Thin plates in a small quadcopter's frame have to be held parallel, 20 mm apart, at ten places. Each plate is 1.5 mm thick, has a 2.2 mm hole on the spacer's axis, and is held by an M2 x 6 screw from outside. Eight of the places are inside the arms, where motor wires pass close by, so the spacer may be at most 4.5 mm across. The worst side load is 6.5 N, when one plate carries a rotor's whole thrust. The craft vibrates, flies indoors and must stay light; ten pieces make up the year's need.

An M2 x 6 screw through a 1.5 mm plate leaves 4.5 mm of thread, more than twice its diameter, which is plenty in aluminium. So I tap both ends of a plain rod of 6061-T6 to 6 mm, with the drill going to 7.5 mm. About 4 mm of solid metal is left between the two holes. Each screw goes in with low-strength thread locker, since vibration would work it loose in a plain thread; a hand tool still undoes it.

At 3.2 mm across, a wall of 0.6 mm stands round the thread, and the wires have more room than they need. The length is 20 mm, and both ends are faced square on the lathe, because they set how parallel the plates stand. Drawn rod needs no turning on its outside. Ten pieces only need facing, drilling and tapping.

The part in CadQuery (millimetres):

```python
"""Spacer. Tapped M2 at both ends: across the arms, and upright between the end plates."""

from math import radians, tan
import cadquery as cq

ARM_W = 20
SPACER_D, SPACER_THREAD, SPACER_DRILL = 3.2, 6, 7.5


def drill_point(d, angle=118):
    """Height of a drill's cone."""
    return d / 2 / tan(radians(angle / 2))


def turned(points):
    """A solid of revolution about Z from its (radius, height) corners."""
    return cq.Workplane("XZ").polyline(points).close().revolve(360, (0, 0, 0), (0, 1, 0))


def tapped_hole(d, core, thread, drilled, point=118):
    """A blind tapped hole that goes up from z = 0."""
    return turned([(0, 0), (d / 2, 0), (d / 2, thread), (core / 2, thread), (core / 2, drilled), (0, drilled + drill_point(core, point))])


hole = tapped_hole(2, 1.6, SPACER_THREAD, SPACER_DRILL)
spacer = (
    cq.Workplane("XY")
    .circle(SPACER_D / 2)
    .extrude(ARM_W)
    .cut(hole)
    .cut(hole.rotate((0, 0, 0), (1, 0, 0), 180).translate((0, 0, ARM_W)))
)

result = spacer
```
